A toy robot's forearm is split upright into two shells, and the same pair serves both arms. This is the shell nearer the body. 240,000 a year.

Datum: elbow axis and the forearm's parting plane, mm.
- The upper arm's fork is 13.4 wide, centred on the plane, with a 7 journal. Its end is rounded to 9.7 about the axis, with flats at both limits of a 60° fold; this shell must stop on them.
- An O-ring, 7 × 2, rubs on this shell's elbow face for friction. Its seat is 8.1 from the plane, and it wants a fifth of squeeze.
- The outer shell takes 2.6 tapping screws on the centre line at 21 and 35 below the axis, driven from this side. Its bosses, and a lip 0.8 thick along the inside of its wall, stand 0.8 past the plane.
- The fist hangs from the outer shell, 47 to 89 below. It is 33 front to back, 35 over the thumb, and reaches 24.5 toward the body; it must show on this side.
- Load: 15 N sideways at the fist's tip.

A fifth off a 2 mm ring leaves 1.6 mm. The ring pushes the tongue away from its seat until the outer shell's elbow face, 6.5 mm from the parting plane, meets the fork 0.2 mm further out. So I set this shell's elbow face 6.7 mm from the plane: pushed across, it stands 8.1 - 6.7 + 0.2 = 1.6 mm from the seat. At 6.5 mm, like the outer shell's, the gap would open to 1.8 mm, and the ring would keep a tenth of squeeze instead of a fifth. The tongue is 13.2 mm wide, with 0.2 mm of play in all. Its bore starts at 7.4 mm, and a boss round the bore backs the face that the ring rubs on.

Below the tongue, a cuff 4.6 mm high has its top face 10.1 mm under the axis. This face meets the fork's flats and stops the elbow a few degrees past each end of the fold.

The shell is 1.7 mm ABS, 1.4 mm on the tongue, in a two-plate mould, gated on the tongue, which the elbow hides. Two wells take the screw heads below the surface. The fist is deeper than the shell, so I cut the side toward the body away in a slanting curve and end the shell 70 mm below the elbow.

CAD program (build123d, mm):

```python
"""Forearm inner."""

from bisect import bisect
from functools import cache
from itertools import accumulate
from math import atan2, copysign, cos, dist, hypot, pi, radians, sin, tan
from build123d import *

X = Vector(1, 0, 0)
Z = Vector(0, 0, 1)
WALL, LIP, LAP = 1.7, 0.8, 0.8  # shell wall, and the lip of its seam
SKIN_DRAFT, DRAFT, PIN_DRAFT = 1.5, 0.8, 0.6
BOSS_D, PILOT_D, CLEAR_D, WELL_D, SEAT = 5.2, 2.08, 2.9, 5.4, 1.6  # for 2.6 mm tapping screws
PEG_D = 2.4
STAKE_D = 4.0
KNUCKLE_R = 9.7
ELBOW_FACE = {1: 6.5, -1: 6.7}  # from the parting, outer and inner shell; the inner one makes up for the side play that the ring takes up
JOURNAL_D = 7
FOREARM = [(-87, -5, 5, -5, 7, 2.2), (-81, -12, 12, -9, 12.3, 2.2), (-68, -19, 19, -17, 16.3, 2.2), (-48, -22.5, 22.5, -22.5, 17.2, 2.3), (-30, -19.5, 19.5, -19.5, 16.2, 2.3), (-11, -14.5, 14.5, -14.5, 14.5, 2.1)]
FOREARM_TIP, CUFF_R, CUFF_H = -86, 16.3, 4.6
CUFF = [(-40, -36), (-14, -50, 25), (-3, -70, 60), (3, -95), (-40, -95)]
FOREARM_SCREWS = [(0, -21, 13), (0, -35, 15)]
TRIM_PEGS = [(13, 0, z) for z in (-47.5, -57)]
FIST_X = -8.5
FIST_SCREWS = (-64, -75)


def rod(a, b, d, d2=None):
    """A round bar from a to b, d across at a and d2 at b."""
    a, b = Vector(a), Vector(b)
    plane, length = Plane(a, z_dir=b - a), (b - a).length
    return Solid.make_cone(d / 2, d2 / 2, length, plane) if d2 and d2 != d else Solid.make_cylinder(d / 2, length, plane)


def boss(tip, way, d, length, draft=PIN_DRAFT):
    """A boss or a core pin: d across at its tip, and growing by its draft along way."""
    return rod(tip, Vector(tip) + way * length, d, d + 2 * length * tan(radians(draft)))


def slab(way, a, b, size=900):
    """All that lies between a and b along way."""
    plane = Plane(way * a, z_dir=way)
    return Solid.make_box(size, size, b - a, Plane(plane.from_local_coords((-size / 2, -size / 2, 0)), plane.x_dir, way))


def turned(profile, way=Z, at=(0, 0, 0)):
    """A profile of (radius, height[, corner radius]) turned about way; its seam lies aslant, off every parting."""
    plane = Plane(at, z_dir=way)
    out = plane.x_dir * cos(radians(215)) + plane.y_dir * sin(radians(215))
    return Solid.revolve(Face(Plane(at, out, out.cross(way)) * outline(profile)), 360, Axis(at, way))


def outline(points, inset=0.0, smooth=False):
    """A closed outline through (u, v) or (u, v, corner radius), drawn in by inset; smooth: one curve through them."""
    ps, n = [Vector(*p[:2]) for p in points], len(points)
    hand = copysign(1, sum(a.cross(b).Z for a, b in zip(ps, ps[1:] + ps[:1])))
    ways = [(ps[(k + 1) % n] - ps[k]).normalized() for k in range(n)]
    if smooth:
        return Wire([Edge.make_spline([p + Z.cross(ways[k - 1] + ways[k]).normalized() * hand * inset for k, p in enumerate(ps)], periodic=True)])
    corners = []
    for k, p in enumerate(ps):
        a, b = ways[k - 1], ways[k]
        p, bend = p + Z.cross(a + b) * (hand * inset / (1 + a.dot(b))), atan2(a.cross(b).Z, a.dot(b))
        if len(points[k]) < 3:
            corners.append((p,))
            continue
        r = max(points[k][2] - inset * copysign(1, bend * hand), 0.2)
        leg = r * tan(abs(bend) / 2)
        corners.append((p - a * leg, p + (b - a).normalized() * r * (1 / cos(bend / 2) - 1), p + b * leg))
    edges = []
    for c, following in zip(corners, corners[1:] + corners[:1]):
        edges += [Edge.make_three_point_arc(*c)] if len(c) > 1 else []
        edges += [Edge.make_line(c[-1], following[0])] if (c[-1] - following[0]).length > 1e-6 else []
    return Wire(edges)


def prism(plane, points, a, b, draft=0.0, inset=0.0, smooth=False):
    """The outline at a along the plane's normal, drawn on to b and narrowing by its draft."""
    first = plane.offset(a) * outline(points, inset, smooth)
    if not draft:
        return Solid.extrude(Face(first), plane.z_dir * (b - a))
    return Solid.make_loft([first, plane.offset(b) * outline(points, inset + abs(b - a) * tan(radians(draft)), smooth)], ruled=True)


def along_x(points, x0, x1, draft=0.0, inset=0.0, smooth=False):
    return prism(Plane.YZ, points, x0, x1, draft, inset, smooth)


def along_y(points, y0, y1, draft=0.0, inset=0.0, smooth=False):
    return prism(Plane.XZ, points, -y0, -y1, draft, inset, smooth)


def one(shape):
    """The solid that a boolean leaves."""
    return max(shape.solids(), key=lambda s: s.volume)


def common(shape, *others):
    """What the shapes share."""
    for other in others:
        solids = shape.intersect(other).solids()
        shape = solids[0] if len(solids) == 1 else Compound(list(solids))
    return shape


def arch(x, y0, y1, high, n, way):
    """Half a section at x: y0 to y1 wide on the parting, rising to high; n is 2 for an ellipse and more for a fuller one. It leans in by the draft."""
    y, half = (y0 + y1) / 2, (y1 - y0) / 2
    lean = min(tan(radians(SKIN_DRAFT)) * abs(high), half / 2)
    turns = [k * pi / 120 for k in range(121)]
    rise = [abs(sin(t)) ** (2 / n) if 0 < k < 120 else 0 for k, t in enumerate(turns)]
    fine = [(y + (half - lean * r) * copysign(abs(cos(t)) ** (2 / n), cos(t)), high * r) for t, r in zip(turns, rise)]
    run = [0, *accumulate(dist(a, b) for a, b in zip(fine, fine[1:]))]
    spots = [(bisect(run, s := run[-1] * k / 12) - 1, s) for k in range(1, 12)]
    inner = [[a + (b - a) * (s - run[i]) / (run[i + 1] - run[i]) for a, b in zip(fine[i], fine[i + 1])] for i, s in spots]
    step = run[-1] / 12
    return [Vector(x, *p) for p in (fine[0], *inner, fine[-1])], [Vector(0, -lean, w * high).normalized() * step for w in (1, -1)]


def row_curve(row, side, past):
    """One side of a row with a skirt past the parting (side 1 or -1), or both sides as one curve (side 0)."""
    x, y0, y1, z0, z1, n0, n1 = row
    if not side:
        above, below = arch(x, y0, y1, z1, n1, 1)[0], arch(x, y0, y1, z0, n0, -1)[0][::-1]
        return Wire([Edge.make_spline(below[5:-1] + above[:-1] + below[:5], periodic=True, parameters=list(range(25)))])
    points, (leave, arrive) = arch(x, y0, y1, z1 if side > 0 else z0, n1 if side > 0 else n0, side)
    points = [points[0] - leave * past, *points, points[-1] + arrive * past]
    curve = Edge.make_spline(points, [leave, arrive], parameters=[-past, *range(13), 12 + past], scale=False)
    return Wire([curve, Edge.make_line(points[-1], points[0])])


def even(rows, count):
    """Rows at even steps, on curves that pass through the given ones and never overshoot them."""
    steps = [hypot(b[0] - a[0], max(abs(v - u) for u, v in zip(a[1:5], b[1:5]))) for a, b in zip(rows, rows[1:])]
    rates = [[(v - u) / h for u, v in zip(a, b)] for a, b, h in zip(rows, rows[1:], steps)]
    slopes = [rates[0], *([2 * p * q / (p + q) if p * q > 0 else 0 for p, q in zip(a, b)] for a, b in zip(rates, rates[1:])), rates[-1]]
    out = []
    for i in range(count):
        s, k = i * sum(steps) / (count - 1), 0
        while k < len(steps) - 1 and s > steps[k]:
            s, k = s - steps[k], k + 1
        t, h = s / steps[k], steps[k]
        out.append([(1 + 2 * t) * (1 - t) ** 2 * a + t * (1 - t) ** 2 * h * p + t * t * (3 - 2 * t) * b + t * t * (t - 1) * h * q
                    for a, b, p, q in zip(rows[k], rows[k + 1], slopes[k], slopes[k + 1])])
    return out


def body(rows, at, wall=0.0, side=0, count=13):
    """A smooth solid along at's X through rows (x, y0, y1, z0, z1, n below, n above), its skin set in by wall. Half bodies reach a little past the parting, z = 0."""
    rows = even(rows, count)
    sections = []
    for k, row in enumerate(rows):
        a, b = rows[max(k - 1, 0)], rows[min(k + 1, count - 1)]
        sizes = [row[i] + wall * min(hypot(1, (b[i] - a[i]) / (b[0] - a[0])), 2.5) * (1 if i % 2 else -1) for i in range(1, 5)]
        sections.append(at * row_curve((row[0], *sizes, *row[5:]), side, 1.3 + wall / 8))
    return Solid.make_loft(sections)


def limb(rows, wall=0.0, side=0, count=13):
    """An upright body that parts at x = 0, through rows (z, front y, back y, inner x, outer x, n)."""
    return body([(z, -back, -front, inner, outer, *(n if isinstance(n, tuple) else (n, n))) for z, front, back, inner, outer, n in rows], Plane((0, 0, 0), Z, X), wall, side, count)


def between(way, axis, low, high):
    """All between low and high along axis, narrowing along way by the draft: it closes a half shell's ends."""
    drop = tan(radians(DRAFT))
    return prism(Plane((0, 0, 0), way, way.cross(axis)), [(-25, low - 25 * drop), (80, low + 80 * drop), (80, high - 80 * drop), (-25, high + 25 * drop)], -450, 450)


def seam(skin, way, lipped):
    """What is cut from a half shell at its parting: all beyond it but a lip, or all beyond it and the lip's rebate."""
    if lipped:
        return slab(way, -60, 0).cut(*(Solid.extrude(face, way * -LAP) for face in skin(WALL - LIP).intersect(Plane((0, 0, 0), z_dir=way)).faces()))
    return slab(way, -60, 0).fuse(common(skin(WALL - LIP - 0.08), slab(way, -0.5, LAP)))


def core_pin(mouth, way, d, depth, lead=0.4):
    """A drafted hole, d across at its chamfered mouth."""
    return turned([(0, -0.2), (d / 2 + lead + 0.2, -0.2), (d / 2, lead), (d / 2 - depth * tan(radians(PIN_DRAFT)), depth), (0, depth)], way, mouth)


def screw_boss(tip, way, length=60):
    """The boss that a screw taps into, from its tip along way."""
    return boss(tip, way, BOSS_D, length)


def pilot(tip, way, depth=8):
    return core_pin(tip, way, PILOT_D, depth, 0.3)


def well(tip, way, length=60, d=WELL_D):
    """The tube that carries a recessed screw to its boss."""
    return boss(tip, way, d + 2.4, length)


def well_bore(tip, way, length=60, d=WELL_D, hole=CLEAR_D, seat=SEAT):
    return turned([(0, -0.2), (hole / 2, -0.2), (hole / 2, seat), (d / 2, seat), (d / 2 + length * tan(radians(PIN_DRAFT)), seat + length), (0, seat + length)], way, tip)


def stake_pad(seat, way):
    return boss(seat, way, STAKE_D + 1, 14)


def stake_hole(seat, way):
    return boss(Vector(seat) - way * 0.2, way, PEG_D + 0.15, 16)


def cut(*tools):
    """Takes these shapes from the piece that is being built."""
    add(list(tools), mode=Mode.SUBTRACT)


@cache
def forearm_body(wall, side):
    return limb(FOREARM, wall, side, 15)


@cache
def forearm_skin(wall, side):
    """With the cuff's bead and half of the elbow's tongue."""
    way, top = X * side, -KNUCKLE_R - 0.4
    cuff = turned([(0, top - CUFF_H), (CUFF_R, top - CUFF_H, 2), (CUFF_R, top - 0.8, 1.7), (0, top)]) if wall < 0.6 else None
    r = KNUCKLE_R - 0.3
    tongue = along_x([(-r, -16), (r, -16), (r, r, r - 0.05), (-r, r, r - 0.05)], -8 * side, (ELBOW_FACE[side] - wall * 0.8) * side, DRAFT, wall * 0.8)
    shape = common(forearm_body(wall, side), between(way, Z, FOREARM_TIP + wall, top - 0.9 - wall * 0.8))
    return one(shape.fuse(tongue, common(cuff, slab(way, -2, 30)))) if cuff else one(shape.fuse(tongue))


def cuff_opening():
    return along_y(CUFF, -40, 40)


side = -1

way, joint = X * side, -LAP
inside = [boss((joint, 0, 0), way, JOURNAL_D + 3, 12, SKIN_DRAFT)]
if side > 0:
    inside += [screw_boss((joint, y, z), way) for y, z, _ in FOREARM_SCREWS] + [stake_pad(seat, way) for seat in TRIM_PEGS] + [boss((1, 0, z), way, BOSS_D + 0.1, 30, DRAFT) for z in FIST_SCREWS]
else:
    inside += [well((joint, y, z), way) for y, z, _ in FOREARM_SCREWS]
with BuildPart() as part:
    add(forearm_skin(0, side))
    cut(forearm_skin(WALL, side).cut(*inside))
    cut(seam(lambda wall: forearm_skin(wall, side), way, side > 0))
    cut(cuff_opening(), boss((side * (ELBOW_FACE[side] + 0.1), 0, 0), -way, JOURNAL_D + 0.4, 10, DRAFT))
    if side > 0:
        add([boss((FIST_X + 6, 0, z), way, BOSS_D - 0.1, 6, DRAFT) for z in FIST_SCREWS])
        cut(*(pilot((joint, y, z), way, depth) for y, z, depth in FOREARM_SCREWS), *(pilot((FIST_X + 6, 0, z), way, 16) for z in FIST_SCREWS), *(stake_hole(seat, way) for seat in TRIM_PEGS))
    else:
        cut(*(well_bore((joint, y, z), way) for y, z, _ in FOREARM_SCREWS), slab(Z, -100, CUFF[2][1]))

result = part.part
```
